We need the last gear of a model servo, which also carries the user's horn. Heights run up from the lower bearing's underside.

- Bearings: two of 6 x 10 x 2.5 mm. The lower, z 0 to 2.5, has its inner ring on a fixed post; the upper, z 5.8 to 8.3, has its outer ring in the cover. Above it is a 6.3 hole, and the case ends at z 9.3.
- Drive: 11-tooth pinion, module 0.4, 20°, shift +0.4, 10 mm away, teeth z 1.3 to 4.8. Above it turns a wheel 9.66 across.
- Sensor: a sprung blade from below, 3 wide, 1.5 thick, up to z 4.55.
- Stop pin: 1.56 knurled shank 1.6 long, at radius 6.05, head seated at z 4.6; 162 N. At mid-travel it stands 167° round from the pinion, in line with the blade's width.
- Horn: 25-tooth spline, 5.9 across, 4 high; M3 screw, 5 deep.

Stall: 0.98 N m plus 98 N sideways at z 12.3. Travel ±100°. Room radius 8.2. Dry surroundings, greased teeth. 20,000 yearly.

Wheel, shaft and spline are one turned piece, so no joint can work loose between tooth and horn. A centre distance of 10 mm at module 0.4 means 50 teeth in all, so this wheel has 39, shifted inward by 0.4.

The tooth force is 0.98 / 0.0078 = 126 N. On a 3.2 mm face it gives about 1,600 MPa of flank pressure, so the part is stainless 420, hardened through. Both bearing seats are ground afterwards. The rings that turn are pressed: the lower bearing's outer ring into a recess, the upper one's inner ring onto a 6.008 mm journal.

The blade's slot is 1.46 mm wide, which pinches the blade by 0.04 mm and removes play. The milled spline grooves reach full depth only 0.5 mm above the case, so the seating of horns must be tested. The stop pin's 1.5 mm hole lies under a tooth on the side that never meets the pinion. At the spline's root, around the thread, torsion is only about 39 MPa.

The part in FreeCAD (millimetres):

```python
"""Output gear. Wheel, shaft and spline in one, at the height at which it stands in the case: the lower bearing's underside is at z = 15.9."""

import math

import FreeCAD as App
import Part
from FreeCAD import Vector


def polar(radius, angle):
    return Vector(radius * math.cos(math.radians(angle)), radius * math.sin(math.radians(angle)), 0)


class Gear:
    def __init__(self, module, teeth, shift, addendum, backlash):
        self.module = module
        self.teeth = teeth
        self.shift = shift
        self.addendum = addendum
        self.backlash = backlash


HEIGHT = 25.2
DECK_Z1 = 14.7
PRESSURE_ANGLE = 20
OUTPUT_WHEEL = Gear(0.4, 39, -0.4, 1, 0.006)


def tip_r(gear):
    return gear.module * (gear.teeth / 2 + gear.shift + gear.addendum)


def root_r(gear):
    return gear.module * (gear.teeth / 2 + gear.shift - 1.25)


GEAR_GAP = 0.2
EDGE = 0.1
LEAD_IN = 0.3
BLADE_PINCH = 0.04
WHEEL_A_Z, WHEEL_A_T = DECK_Z1 + GEAR_GAP, 0.8
WHEEL_B_Z = WHEEL_A_Z + WHEEL_A_T + GEAR_GAP
OUTPUT_WHEEL_Z, OUTPUT_WHEEL_T = 17.3, 3.2
BEARING_D, BEARING_OD, BEARING_W = 6, 10, 2.5  # ball bearing MR106
OUTER_RING_D = 8.8
RING_RELIEF = 0.15
LOWER_BEARING_Z = WHEEL_B_Z
UPPER_BEARING_Z = 21.7
OUTPUT_HUB_D = 12
SHOULDER_D = 6.8
JOURNAL_D, RECESS_D = BEARING_D + 0.008, BEARING_OD - 0.008  # ground; the turning rings are pressed up to shoulders
SPLINE_TEETH, SPLINE_D, SPLINE_ROOT_D = 25, 5.9, 5.25  # the standard 25T servo spline
SPLINE_Z, SPLINE_TOP, SPLINE_LEAD = HEIGHT, 29.2, 0.3
HORN_THREAD, HORN_THREAD_L, HORN_DRILL_D, HORN_DRILL_L = 3, 5, 2.5, 6.5  # M3 for the horn screw
STOP_PIN_R = 6.05
STOP_HOLE_D = 1.5
STOP_PIN_SINK = 1.8
BLADE_T = 1.5
BLADE_SLOT_L = 4.6
BLADE_SLOT_TOP = 20.6
BLADE_SLOT_W = BLADE_T - BLADE_PINCH  # the blade's two leaves spring together, so the feedback has no play


def turned(profile):
    """A body of revolution about z from its (radius, height) corners."""
    points = [Vector(r, 0, z) for r, z in profile]
    face = Part.Face(Part.makePolygon(points + points[:1]))
    return face.revolve(Vector(0, 0, 0), Vector(0, 0, 1), 360)


def flank_point(gear, radius, side):
    """A point of the involute that bounds the first tooth gap; the first tooth points along +x."""
    pressure, pitch_r = math.radians(PRESSURE_ANGLE), gear.module * gear.teeth / 2
    thickness = gear.module * (math.pi / 2 + 2 * gear.shift * math.tan(pressure)) - gear.backlash
    roll = math.acos(min(pitch_r * math.cos(pressure) / radius, 1))
    half_tooth = thickness / (2 * pitch_r) + math.tan(pressure) - pressure - math.tan(roll) + roll
    middle = 180 / gear.teeth
    return polar(radius, middle + side * (middle - math.degrees(half_tooth)))


def tooth_gaps(gear):
    base_r = gear.module * gear.teeth / 2 * math.cos(math.radians(PRESSURE_ANGLE))
    root, end = root_r(gear), tip_r(gear) + 0.03 * gear.module
    middle = 180 / gear.teeth
    radii = (root, base_r, base_r + (end - base_r) * 0.45, end)
    a = [flank_point(gear, radius, -1) for radius in radii]
    b = [flank_point(gear, radius, 1) for radius in radii]
    gap = Part.Face(Part.Wire([
        Part.makeLine(a[0], a[1]),
        Part.Arc(a[1], a[2], a[3]).toShape(),
        Part.Arc(a[3], polar(end, middle), b[3]).toShape(),
        Part.Arc(b[3], b[2], b[1]).toShape(),
        Part.makeLine(b[1], b[0]),
        Part.Arc(b[0], polar(root, middle), a[0]).toShape(),
    ]))
    return [gap.rotated(Vector(0, 0, 0), Vector(0, 0, 1), k * 360 / gear.teeth) for k in range(gear.teeth)]


OUTPUT_WHEEL_TOP, RECESS_TOP = OUTPUT_WHEEL_Z + OUTPUT_WHEEL_T, LOWER_BEARING_Z + BEARING_W
OUTPUT_RECESS = [(RECESS_D / 2 + 0.3, LOWER_BEARING_Z), (RECESS_D / 2, LOWER_BEARING_Z + 0.3), (RECESS_D / 2, RECESS_TOP),
                 (OUTER_RING_D / 2, RECESS_TOP), (OUTER_RING_D / 2, RECESS_TOP + RING_RELIEF), (0, RECESS_TOP + RING_RELIEF)]
OUTPUT_HUB = [(OUTPUT_HUB_D / 2, LOWER_BEARING_Z), (OUTPUT_HUB_D / 2, OUTPUT_WHEEL_Z), (tip_r(OUTPUT_WHEEL) - EDGE, OUTPUT_WHEEL_Z),
              (tip_r(OUTPUT_WHEEL), OUTPUT_WHEEL_Z + EDGE), (tip_r(OUTPUT_WHEEL), OUTPUT_WHEEL_TOP)]
OUTPUT_SHAFT = [(SHOULDER_D / 2, OUTPUT_WHEEL_TOP), (SHOULDER_D / 2, UPPER_BEARING_Z), (JOURNAL_D / 2, UPPER_BEARING_Z), (JOURNAL_D / 2, SPLINE_Z - 0.4),
                (SPLINE_D / 2, SPLINE_Z - 0.1), (SPLINE_D / 2, SPLINE_TOP - SPLINE_LEAD), (SPLINE_D / 2 - SPLINE_LEAD, SPLINE_TOP)]


def serrations():
    """The spline's right-angled grooves; they are milled, not rolled, and so run out at their lower end"""
    root, side = SPLINE_ROOT_D / 2, 0.5
    half = side / math.sqrt(2)
    corners = [(0, root), (half, root + half), (0, root + 2 * half), (-half, root + half), (0, root)]
    square = Part.Face(Part.makePolygon([Vector(x, y, SPLINE_Z) for x, y in corners]))
    groove = square.extrude(Vector(0, 0, SPLINE_TOP - SPLINE_Z))
    groove = groove.cut(Part.makeCone(root + side, root - 0.1, side + 0.1, Vector(0, 0, SPLINE_Z)))
    return [groove.rotated(Vector(0, 0, 0), Vector(0, 0, 1), k * 360 / SPLINE_TEETH) for k in range(SPLINE_TEETH)]


gear = turned([*OUTPUT_RECESS[::-1], *OUTPUT_HUB, *OUTPUT_SHAFT, (0, SPLINE_TOP)])
gear = gear.cut([gap.translated(Vector(0, 0, OUTPUT_WHEEL_Z)).extrude(Vector(0, 0, OUTPUT_WHEEL_T))
                 for gap in tooth_gaps(OUTPUT_WHEEL)])
gear = gear.cut(serrations())

thread_r, drill_r = HORN_THREAD / 2, HORN_DRILL_D / 2
horn_hole = turned([(0, 0), (thread_r + 0.1, 0), (thread_r, -0.1), (thread_r, -HORN_THREAD_L), (drill_r, -HORN_THREAD_L),
                    (drill_r, -HORN_DRILL_L), (0, -HORN_DRILL_L - drill_r * math.tan(math.radians(20)))])
gear = gear.cut(horn_hole.translated(Vector(0, 0, SPLINE_TOP)))

# Slot for the potentiometer's blade, with its lead-in, and the stop pin's hole under a tooth that never meshes
slot_z = RECESS_TOP + RING_RELIEF
slot_r = BLADE_SLOT_W / 2
slot_x = BLADE_SLOT_L / 2 - slot_r
slot = Part.Face(Part.Wire([
    Part.makeLine(Vector(-slot_x, -slot_r, slot_z), Vector(slot_x, -slot_r, slot_z)),
    Part.Arc(Vector(slot_x, -slot_r, slot_z), Vector(slot_x + slot_r, 0, slot_z), Vector(slot_x, slot_r, slot_z)).toShape(),
    Part.makeLine(Vector(slot_x, slot_r, slot_z), Vector(-slot_x, slot_r, slot_z)),
    Part.Arc(Vector(-slot_x, slot_r, slot_z), Vector(-slot_x - slot_r, 0, slot_z), Vector(-slot_x, -slot_r, slot_z)).toShape(),
]))
gear = gear.cut(slot.extrude(Vector(0, 0, BLADE_SLOT_TOP - slot_z))).removeSplitter()
slot_edges = [e for e in gear.Edges
              if abs(e.CenterOfMass.z - slot_z) < 0.001 and e.BoundBox.XLength < BLADE_SLOT_L]
gear = gear.makeChamfer(LEAD_IN, slot_edges)
gear = gear.cut(Part.makeCylinder(STOP_HOLE_D / 2, STOP_PIN_SINK, Vector(STOP_PIN_R, 0, OUTPUT_WHEEL_TOP - STOP_PIN_SINK)))

result = gear.removeSplitter()
Part.show(result)
```
